Design the shaft of a 5000 rpm servo motor. Stations count from the mounting face, rearward positive.

- Tip at -40. Hubs: 16 H7 bore, 5 mm keyway, 35 mm long, drawn on by an M5 screw.
- A seal on 17 mm diameter may be added, from -1.3 to 5.7.
- Front bearing, 17 mm bore, 7.5 to 21.5, inner ring 25 mm outside; it takes all thrust.
- Rotor parts with 20 mm bores, shrunk on from behind, 30.2 to 112.8.
- Rear bearing, 12 mm bore, 126.5 to 136.5, inner ring 18.4 mm outside, held by a 1 mm circlip.
- Encoder hub: 1:10 cone, 10.2 mm across at 140.5, 11 mm long, with an M4 screw.
- The front shield's opening is 40 mm.
- Loads: 11.1 N m peak; 420 N across at -20, or 180 N along.
- The rotor's air gap is 0.5 mm, so its seats must run true.
- 10,000 a year.

The worst bending is at the front bearing's middle: 420 N × 34.5 mm = 14.5 N m, or 30 MPa on 17 mm. Plain C45 carries that easily. All seats are turned, then ground between the same two centres, so they run true to each other. A grinding wheel can't reach into a square inner corner, so the seats have relief grooves at their shoulders, at 21.5, 30.2 and 126.5, each 1 mm wide and 0.2 mm deep. The front one lies under the rounded corner of the bearing's ring and costs no grip. On its 16.6 mm even the full 14.5 N m gives only 32 MPa, or about 100 MPa in its 0.2 mm corner radius, and plain C45 bears some 250 MPa in rotation.

Diameters fall from a 23 mm collar toward both ends, so every part slides on from its own side. The collar stops the front bearing and the rotor parts. The front journal has 0.011 mm of grip, because a push toward the motor is held by grip alone. The rotor seat is 20.025 mm for the shrink fit. A 17 mm neck stops the rear bearing, and a groove behind that takes the circlip.

The shaft end grows from 16 to 17 mm at -2.7, which leaves 37.3 mm for hubs and a ground land for the seal. At 5000 rpm the lip runs at 4.5 m/s and needs about 55 HRC, while plain C45 has only about 200 HB and would wear into a groove. So the land is induction hardened to 55 HRC from -1.7 to 7, ahead of grinding, and stays hard at least 0.5 mm deep once ground. The keyway ends at -8, clear of the heat. The keyway is 3 mm deep and runs out through the tip, so an end mill enters from the open end.

The model, in FreeCAD:

```python
"""Shaft."""

from math import radians, sqrt, tan
import FreeCAD as App
import Part
from FreeCAD import Vector

PILOT_H = 2.7
JOURNAL_GRIP, FRONT_GRIP = 0.006, 0.011  # shaft end k6 and rear journal k5; the front journal is m5, as it carries the thrust
ROTOR_GRIP = 0.025
LEAD_IN = 0.5
M4 = 4
M5 = 5
PITCH = {M4: 0.7, M5: 0.8}
DRILL_POINT = 140
SHAFT_D, SHAFT_L, SHAFT_TAP = 16, 40, 12.5  # 16 k6 with a centre tapped M5; it ends 40 from the mounting face, and its shoulder is 2.7 in front of that face
KEY_W = 5
KEYWAY_DEPTH = 3
KEYWAY_L = 32
KEYWAY_W = KEY_W - 0.027  # the middle of P9
FRONT_BORE = 17  # the seal's land, from -1.7 to 7, is induction hardened to 55 HRC before grinding
FRONT_W = 14
FRONT_BEARING_Z = 7.5
REAR_BORE = 12
REAR_W = 10
REAR_BEARING_Z = 126.5
SHAFT_CLIP_GROOVE_D = 11.5
SHAFT_CLIP_GROOVE_W = 1.1
COLLAR_D, ROTOR_SEAT_D, NECK_D = 23, 20, 17
RELIEF_W, RELIEF_DEPTH = 1, 0.2  # grooves at the shoulders, where the grinding wheel runs out; the corner's radius equals the depth
TAPER_Z, TAPER_L, TAPER_D, TAPER_RATIO, TAPER_TAP = 140.5, 11, 10.2, 10, 8  # encoder cone 1:10, ground to a gauge
ROWS = 3
MAGNET_L = 25.4
RING_T = 3
ROTOR_L = ROWS * MAGNET_L
SLEEVE_L = ROTOR_L + 0.4  # the balance rings stop on the sleeve, clear of the magnets
SHEETS = 217
SHEET_T = 0.35
STACK_Z = 33.5
STACK_L = SHEETS * SHEET_T
STACK_MID_Z = STACK_Z + STACK_L / 2
SLEEVE_Z = STACK_MID_Z - SLEEVE_L / 2


def slope(angle, run):
    return run * tan(radians(angle))


def section(corners):
    """The half section (radius, z) of a round piece; a square corner can be (radius, z, fillet)."""
    points = [Vector(c[0], 0, c[1]) for c in corners]
    edges, ends = [], []
    for i, (corner, p) in enumerate(zip(corners, points)):
        if len(corner) == 2:
            ends.append((p, p))
            continue
        r = corner[2]
        before = (points[i - 1] - p).normalize() * r
        after = (points[(i + 1) % len(points)] - p).normalize() * r
        middle = p + (before + after) * (1 - sqrt(0.5))
        edges.append(Part.Arc(p + before, middle, p + after).toShape())
        ends.append((p + before, p + after))
    for (_, a), (b, _) in zip(ends, ends[1:] + ends[:1]):
        edges.append(Part.makeLine(a, b))
    return Part.Face(Part.Wire(Part.sortEdges(edges)[0]))


def revolved(face):
    return face.revolve(Vector(0, 0, 0), Vector(0, 0, 1), 360)


def drill_depth(d, thread):
    """How deep the tap drill's full diameter goes."""
    return thread + 1.6 * PITCH[d]


def tapped_hole(d, thread):
    """A blind thread from z = 0 down, with the drill's point."""
    core, depth = (d - PITCH[d]) / 2, drill_depth(d, thread)
    return revolved(section([(0, 0), (d / 2, 0), (d / 2, -thread), (core, -thread), (core, -depth), (0, -depth - slope(90 - DRILL_POINT / 2, core))]))


SHAFT_END_Z, ROTOR_SEAT_Z, ROTOR_SEAT_END_Z = TAPER_Z + TAPER_L, SLEEVE_Z - RING_T, SLEEVE_Z + SLEEVE_L + RING_T + 1
SHAFT_CLIP_Z = REAR_BEARING_Z + REAR_W


def shaft_profile():
    """(radius, z) from the drive end to the encoder cone."""
    end, front, seat, rear = (SHAFT_D + JOURNAL_GRIP) / 2, (FRONT_BORE + FRONT_GRIP) / 2, (ROTOR_SEAT_D + ROTOR_GRIP) / 2, (REAR_BORE + JOURNAL_GRIP) / 2
    collar, neck, cone, abutment, c = COLLAR_D / 2, NECK_D / 2, TAPER_D / 2, FRONT_BEARING_Z + FRONT_W, LEAD_IN
    w, g = RELIEF_W, RELIEF_DEPTH
    return [(end - c, -SHAFT_L), (end, c - SHAFT_L), (end, -PILOT_H), (front, 2 * c - PILOT_H),
            (front, abutment - w), (front - g, abutment - w + g), (front - g, abutment, g), (collar, abutment),
            (collar, ROTOR_SEAT_Z), (seat - g, ROTOR_SEAT_Z, g), (seat - g, ROTOR_SEAT_Z + w - g), (seat, ROTOR_SEAT_Z + w),
            (seat, ROTOR_SEAT_END_Z - 2 * c), (seat - c, ROTOR_SEAT_END_Z), (neck, ROTOR_SEAT_END_Z),
            (neck, REAR_BEARING_Z), (rear - g, REAR_BEARING_Z, g), (rear - g, REAR_BEARING_Z + w - g), (rear, REAR_BEARING_Z + w), (rear, TAPER_Z - 2 * c), (cone, TAPER_Z), (cone - TAPER_L / TAPER_RATIO / 2, SHAFT_END_Z)]


CENTRE_D = {M5: 6.4, M4: 5.2}  # mouths of the 60 degree centres

shaft = revolved(section([(0, -SHAFT_L), *shaft_profile(), (0, SHAFT_END_Z)]))

clip_z = Vector(0, 0, SHAFT_CLIP_Z)
clip_groove = Part.makeCylinder(NECK_D / 2, SHAFT_CLIP_GROOVE_W, clip_z).cut(
    Part.makeCylinder(SHAFT_CLIP_GROOVE_D / 2, SHAFT_CLIP_GROOVE_W, clip_z))
shaft = shaft.cut(clip_groove)

# the keyway runs out through the end
x, r = SHAFT_D / 2 - KEYWAY_DEPTH, KEYWAY_W / 2
low, high = -SHAFT_L - KEYWAY_L, -SHAFT_L + KEYWAY_L
a, b = Vector(x, -r, low), Vector(x, r, low)
c, d = Vector(x, r, high - r), Vector(x, -r, high - r)
keyway = Part.Wire([
    Part.makeLine(a, b),
    Part.makeLine(b, c),
    Part.Arc(c, Vector(x, 0, high), d).toShape(),
    Part.makeLine(d, a),
])
shaft = shaft.cut(Part.Face(keyway).extrude(Vector(KEY_W, 0, 0)))

drive_end = App.Placement(Vector(0, 0, -SHAFT_L), App.Rotation(Vector(1, 0, 0), 180))
encoder_end = App.Placement(Vector(0, 0, SHAFT_END_Z), App.Rotation())
for end, d, thread in ((drive_end, M5, SHAFT_TAP), (encoder_end, M4, TAPER_TAP)):
    mouth = CENTRE_D[d] / 2
    centre = Part.makeCone(mouth, 0, slope(60, mouth), Vector(0, 0, 0), Vector(0, 0, -1))
    for tool in (tapped_hole(d, thread), centre):
        shaft = shaft.cut(tool.transformed(end.toMatrix()))

result = shaft.removeSplitter()
Part.show(result)
```
